Frame of a long-reach pruner, joining pole, fixed handle and swinging lever. Datum: pole axis, x = 0 below the lever's pivot, forward positive.

- Lever: 21 mm wide, enters from below. Pivot 49 mm up, on an 8 mm bolt with an 8.55 mm square neck, 3.4 mm long; its head and washer seat 30 mm apart.
- Lever's front edge: on a line 11.5 mm from the pivot, running back 20° from vertical on its way down when shut; stop it 67° on.
- Lever's 21 × 19 mm pad strikes at x = −50.5 on the axis, tilted 14°, with 4 kN; its heel then lands at x = −77, 16.7 mm below.
- Pole: 25 mm, ends at x = 86, turns 92° each way against a 25 × 1.5 O-ring. A 9.5 mm screw head at x = 106 retains it.
- Rod: 8 mm, wandering 3.7 mm below to 6.1 mm above the axis.
- Handle: bore 29.6 × 18.6 mm from x = −80.6; M5 screw 100 mm along, underneath.
- Loads: 4.2 kN between pivot and pole; 300 N at x = −600.
- Hangs on an 8 mm peg, outdoors. 20,000 a year; three slides at most.

The shape is an arch over the lever, with a socket in front and a spigot behind. At 20,000 a year I die-cast it in A380 and powder coat it. Three slides form the open underside, socket and spigot.

The cheeks are about 3.6 mm thick at the pivot: 2.1 kN on 8 × 3.6 mm is 73 MPa. The near cheek has a square hole, so the bolt cannot turn with the lever.

The socket is bored 25.1 mm and 44 mm deep. Its 27.5 mm groove squeezes the O-ring by 0.25 mm, and a 10.2 mm slot round the lower half guides the screw head.

The spigot runs 160 mm into the handle, well past the screw. At its root, 156 N m gives about 97 MPa. Four crush ribs take up the tube's play, and side windows let the die steady the core. The root fillet sees more than the nominal stress and needs a load test.

A 4 mm fin along the crown holds an 11 mm wide hanging eye.

The part in CadQuery (millimetres):

```python
"""Housing."""

import math
import cadquery as cq

M5 = 5
DRAFT = 1.5
POCKET_DRAFT = 4
EDGE_R = 1.5
ROOT_R = 1
HANDLE_H = 32
HANDLE_W, HANDLE_WALL = 21, 1.2
HANDLE_SCREW_AT = 100
SPIGOT_L, SPIGOT_PLAY, SPIGOT_CORE, CORE_DRAFT = 160, 0.6, (15.5, 10), 0.8  # reaches past the screw, to take bending off its hole
SPIGOT_WINDOW, SPIGOT_WINDOWS_AT = (20, 5), (55, 95, 135)  # through these the die's halves steady the long core
SPIGOT_ROOT_R, HANDLE_GAP = 1.4, 0.6  # the tube's end stands clear of the root's fillet
CRUSH_RIB_R, CRUSH_RIB_ANGLE = 2, 45  # four ribs take up the play, and give where the tube's bore runs small
SPIGOT_H, SPIGOT_W = (size - 2 * HANDLE_WALL - SPIGOT_PLAY for size in (HANDLE_H, HANDLE_W))
PIVOT_Z, PIVOT_D = 49, 8
REAR_X, MOUTH_X = -80, 130
HOUSING_W = 29.2
CROWN = [(REAR_X, 16), (-39, 18.5, 37), (-4.5, 81.5, 19.5), (59, 16, 52), (MOUTH_X, 16)]
CHEEK_TOP = [(REAR_X, 5), (-35.5, 9, 42), (-3, 68, 11.5), (63, 0.3, 55), (MOUTH_X, 0.3)]
CHEEK_FOOT = [(REAR_X, -9), (-50, -14.5, 20), (6, 14.3, 100), (57, -11, 15), (72, -11, 15), (84, -0.3, 15), (MOUTH_X, -0.3)]
BELLY = [(REAR_X, -16), (-50, -16.5, 20), (6, 11.8, 100), (56, -13, 15), (80, -16, 60), (MOUTH_X, -16)]
PLAN = [(REAR_X, 12.5), (-60, HOUSING_W / 2, 100), (35, HOUSING_W / 2, 300), (75, 16, 300), (MOUTH_X, 16)]
FULLNESS = [(REAR_X, 0.62), (-45, 0.75), (40, 0.75), (80, 0.55), (MOUTH_X, 0.55)]  # 0.55 is round
FIN = [(-77, 13, 1), (-77, 17.2, 2), (-52, 29, 170), (-14, 61, 5), (9, 65.5, 5), (55, 40.5, 400), (127, 17, 2), (127, 13, 1)]
FIN_T = 4
EYE_AT, EYE_RADII, EYE_ANGLE = (65, 29), (12.8, 5.7), -24
PANEL_AT, PANEL, PANEL_DEPTH = (5, 18.5), (30, 16), 0.4
SLOT_X, SLOT_W = 106, 10.2
SOCKET_D, SOCKET_FLOOR_X, PASSAGE_D, LEAD_IN = 25.1, 86, 21, 0.5
RING_X = 91
GROOVE_D = 27.5
GROOVE_W = 2
LEVER_ROOM = [(-59, -30, 0), (-58.3, -13, 2), (-53.4, -12.2, 2), (-46.9, 14, 3), (-37.5, 16.7, 10), (-2.6, 72, 14),
              (37, 30.2, 40), (70, 3, 20), (79.5, -10, 6), (80, -30, 0)]
LEVER_ROOM_W, ROOM_DRAFT = 21.6, 1.2
ROD_ROOM = [(34, -30, 0), (34, 28.5, 0), (63, 15.5, 40), (80, 11.5, 0), (81, -30, 0)]
ROD_ROOM_W, ROD_ROOM_R = 19.5, 5
REAR_ROOM, REAR_ROOM_TOP = [(-76.5, 1.2, 2.5), (-55.2, 1.2, 2.5), (-55.2, 10.6, 2.5), (-76.5, 7.6, 2.5)], 12.5  # in plan, each side of a rib
WALL_GROOVE, WALL_GROOVE_W = [(-53, -30, 0), (-51.8, 15, 2), (-36, 15, 2), (-35, -30, 0)], 3  # thins the root of the bumper's wall
HEEL_PAD_X, HEEL_PAD_Z, HEEL_PAD = -67, -16.7, (22, 6, 3)  # the lever's heel lands here, clear of the handle
FIXED_GRIP = (REAR_X - HANDLE_GAP, 0, 0)
NECK_SEAT_W = 8.5
NECK_SEAT_R = 0.8
POLE_D = 25


def slope(degrees):
    return math.tan(math.radians(degrees))


def rounding(before, corner, after, steps):
    """Points along the arc that rounds a corner, or the corner itself if it is sharp."""
    radius = corner[2] if len(corner) > 2 else 0
    if not radius:
        return [corner[:2]]
    at = cq.Vector(*corner[:2])
    back, ahead = ((cq.Vector(*end[:2]) - at).normalized() for end in (before, after))
    half = back.getAngle(ahead) / 2
    inward, along = (back + ahead).normalized(), (ahead - back).normalized()
    centre = at + inward * (radius / math.sin(half))
    angles = [(math.pi / 2 - half) * (2 * k / steps - 1) for k in range(steps + 1)]
    return [(centre + (along * math.sin(a) - inward * math.cos(a)) * radius).toTuple()[:2] for a in angles]


def outline(corners, plane="XZ"):
    """A ring of rounded corners."""
    arcs = [rounding(corners[i - 1], corner, corners[(i + 1) % len(corners)], 2) for i, corner in enumerate(corners)]
    ring = cq.Workplane(plane).moveTo(*arcs[0][0])
    for i, (start, *rest) in enumerate(arcs):
        if i:
            ring = ring.lineTo(*start)
        if rest:
            ring = ring.threePointArc(*rest)
    return ring.close()


def guide_line(corners):
    """The height of a line of rounded corners, as a function of x."""
    points = [corners[0][:2], corners[-1][:2]]
    for before, corner, after in zip(corners, corners[1:], corners[2:]):
        points += rounding(before, corner, after, 40)
    points.sort()
    return lambda x: next(a[1] + (b[1] - a[1]) * (x - a[0]) / (b[0] - a[0]) for a, b in zip(points, points[1:]) if b[0] > x - 1e-6 and b[0] > a[0] + 1e-6)


def section(x, crown, top, foot, belly, half, full):
    """A cross-section with flat cheeks between top and foot, and a rounded crown and belly."""
    def quarter(side, z, ridge):
        lean = math.copysign(full * half * slope(DRAFT), z - ridge)
        curve = cq.Edge.makeBezier([
            cq.Vector(x, 0, ridge),
            cq.Vector(x, side * half * full, ridge + lean),
            cq.Vector(x, side * half, z + (ridge - z) * full),
            cq.Vector(x, side * half, z),
        ])
        split = curve.paramAt(0.55)
        return curve.trim(0, split), curve.trim(split, 1)

    edges = []
    for side in (1, -1):
        cheek = cq.Edge.makeLine(cq.Vector(x, side * half, top), cq.Vector(x, side * half, foot))
        edges += [*quarter(side, top, crown), cheek, *quarter(side, foot, belly)]
    return cq.Wire.assembleEdges(edges)


def end_draft(x):
    """What comes off a casting's rear end at x, so that it leaves the die."""
    return (
        cq.Workplane("XY")
        .polyline([(-1, -20), (20 * slope(DRAFT), -20), (0.02, 0), (20 * slope(DRAFT), 20), (-1, 20)])
        .close()
        .extrude(30, both=True)
        .translate((x, 0, 0))
    )


def spigot():
    """The cast stub inside a handle, whose tube runs from x = 0 backward."""
    root = cq.selectors.BoxSelector(
        (0, -SPIGOT_W / 2 - 0.5, -SPIGOT_H / 2 - 0.5),
        (2 * HANDLE_GAP, SPIGOT_W / 2 + 0.5, SPIGOT_H / 2 + 0.5),
        boundingbox=True,
    )
    windows = (
        cq.Workplane("XZ")
        .pushPoints([(-x, 0) for x in SPIGOT_WINDOWS_AT])
        .slot2D(*SPIGOT_WINDOW)
        .extrude(HANDLE_W / 2, both=True, taper=-POCKET_DRAFT)
    )
    return (
        cq.Workplane("YZ", origin=(HANDLE_GAP, 0, 0))
        .slot2D(HANDLE_H - 0.1, HANDLE_W - 0.1, 90)
        .extrude(2)
        .union(
            cq.Workplane("YZ", origin=(HANDLE_GAP, 0, 0))
            .slot2D(SPIGOT_H, SPIGOT_W, 90)
            .extrude(-SPIGOT_L - HANDLE_GAP)
        )
        .edges(root)
        .fillet(SPIGOT_ROOT_R)
        .faces("<X")
        .edges()
        .chamfer(0.8)
        .cut(end_draft(-SPIGOT_L))
        .cut(windows)
        .union(crush_ribs())
    )


def crush_ribs():
    reach = HANDLE_W / 2 - HANDLE_WALL - CRUSH_RIB_R
    y = reach * math.cos(math.radians(CRUSH_RIB_ANGLE))
    z = reach * math.sin(math.radians(CRUSH_RIB_ANGLE)) + (HANDLE_H - HANDLE_W) / 2
    return (
        cq.Workplane("YZ", origin=(1.5 - SPIGOT_L, 0, 0))
        .rarray(2 * y, 2 * z, 2, 2)
        .circle(CRUSH_RIB_R)
        .extrude(SPIGOT_L - 3)
        .edges("%CIRCLE")
        .chamfer(1)
    )


def spigot_core():
    """The spigot's tapered inside, drawn on past its open end."""
    return (
        cq.Workplane("YZ")
        .slot2D(*SPIGOT_CORE, 90)
        .extrude(-SPIGOT_L - 25, taper=-CORE_DRAFT)
        .faces(">X")
        .edges()
        .fillet(3)
    )


def spigot_hollow():
    """The core and the handle screw's hole."""
    screw_hole = cq.Workplane("XY", origin=(-HANDLE_SCREW_AT, 0, 0)).circle(M5 / 2).extrude(-HANDLE_H / 2)
    return spigot_core().union(screw_hole)


def housing_body():
    """The housing's outside: shell, fin, spigot, heel pad, the slot for the pole screw and the side panel."""
    lines = [guide_line(corners) for corners in (CROWN, CHEEK_TOP, CHEEK_FOOT, BELLY, PLAN, FULLNESS)]
    shell = cq.Solid.makeLoft([section(x, *(line(x) for line in lines)) for x in range(REAR_X, MOUTH_X + 1, 5)])
    fin = (
        outline(FIN)
        .moveTo(*EYE_AT)
        .ellipse(*EYE_RADII, rotation_angle=EYE_ANGLE)
        .extrude(FIN_T / 2, both=True)
    )
    heel_pad = cq.Workplane("XY", origin=(HEEL_PAD_X, 0, HEEL_PAD_Z)).box(*HEEL_PAD, centered=(True, True, False))
    slot = (
        cq.Workplane("XZ", origin=(SLOT_X, 0, -POLE_D / 2))
        .slot2D(POLE_D + SLOT_W, SLOT_W, 90)
        .extrude(HOUSING_W, both=True, taper=-DRAFT)
    )
    panel = (
        cq.Workplane("XZ", origin=(PANEL_AT[0], PANEL_DEPTH - HOUSING_W / 2, PANEL_AT[1]))
        .rect(*PANEL)
        .extrude(1)
        .edges("|Y")
        .fillet(1)
    )
    return (
        cq.Workplane(obj=shell)
        .union(fin)
        # the curves where the fin meets the shell; the shell's own ridge runs at y = 0
        .edges()
        .filter(lambda e: e.geomType() == "BSPLINE" and 0.1 < abs(e.Center().y) < FIN_T / 2 + 0.1)
        .fillet(EDGE_R)
        .cut(end_draft(REAR_X))
        .union(spigot().translate(FIXED_GRIP))
        .union(heel_pad)
        .cut(slot)
        .cut(panel)
    )


def room(corners, width, top, draft, radius):
    """A room that opens downward: an outline between two drafted walls, width apart at the height top."""
    low = corners[0][1]
    half = [(width / 2 + (top - z) * slope(draft), z) for z in (low - 1, top + 20)]
    walls = (
        cq.Workplane("YZ")
        .polyline([*half, *[(-y, z) for y, z in half[::-1]]])
        .close()
        .extrude(200, both=True)
    )
    return (
        outline(corners)
        .extrude(width, both=True)
        .intersect(walls)
        .edges()
        .filter(lambda e: e.Center().z > low + 0.1 and abs(e.Center().y) > 1)
        .fillet(radius)
    )


def housing_rooms():
    """The rooms for lever and rod, and two pockets behind the bumper's wall, all open underneath."""
    low = LEVER_ROOM[0][1]
    pocket = (
        outline(REAR_ROOM, "XY")
        .extrude(REAR_ROOM_TOP - low, taper=ROOM_DRAFT)
        .faces(">Z")
        .edges()
        .fillet(EDGE_R)
        .translate((0, 0, low))
    )
    return (
        room(LEVER_ROOM, LEVER_ROOM_W, PIVOT_Z + 10, ROOM_DRAFT, EDGE_R)
        .union(room(ROD_ROOM, ROD_ROOM_W, 10, 2, ROD_ROOM_R))
        .union(room(WALL_GROOVE, WALL_GROOVE_W, 15, ROOM_DRAFT, ROOT_R))
        .union(pocket)
        .union(pocket.mirror("XZ"))
    )


def passage():
    """The rod's way through the socket's floor."""
    return cq.Workplane(obj=cq.Solid.makeCone(
        PASSAGE_D / 2 - 10 * slope(POCKET_DRAFT), PASSAGE_D / 2, 10,
        cq.Vector(SOCKET_FLOOR_X + 1 - 10, 0, 0), cq.Vector(1, 0, 0),
    ))


def lead_in(bore):
    """The chamfer in the mouth of a socket that runs up from z = 0."""
    return cq.Workplane(obj=cq.Solid.makeCone(bore / 2 + LEAD_IN, bore / 2 - LEAD_IN, 2 * LEAD_IN))


socket = cq.Workplane("YZ", origin=(SOCKET_FLOOR_X, 0, 0)).circle(SOCKET_D / 2).extrude(MOUTH_X)
groove = cq.Workplane("YZ", origin=(RING_X - GROOVE_W / 2, 0, 0)).circle(GROOVE_D / 2).extrude(GROOVE_W)
pivot = cq.Workplane("XZ", origin=(0, 0, PIVOT_Z)).circle(PIVOT_D / 2).extrude(HOUSING_W, both=True)
neck_seat = (
    cq.Workplane("XZ", origin=(0, 0, PIVOT_Z))
    .rect(NECK_SEAT_W, NECK_SEAT_W)
    .extrude(HOUSING_W)
    .edges("|Y")
    .fillet(NECK_SEAT_R)
)

result = (
    housing_body()
    .cut(housing_rooms())
    .cut(passage())
    .cut(spigot_hollow().translate(FIXED_GRIP))
    .cut(socket)
    .cut(groove)
    .cut(lead_in(SOCKET_D).rotate((0, 0, 0), (0, 1, 0), -90).translate((MOUTH_X, 0, 0)))
    .cut(pivot)
    .cut(neck_seat)
)
```
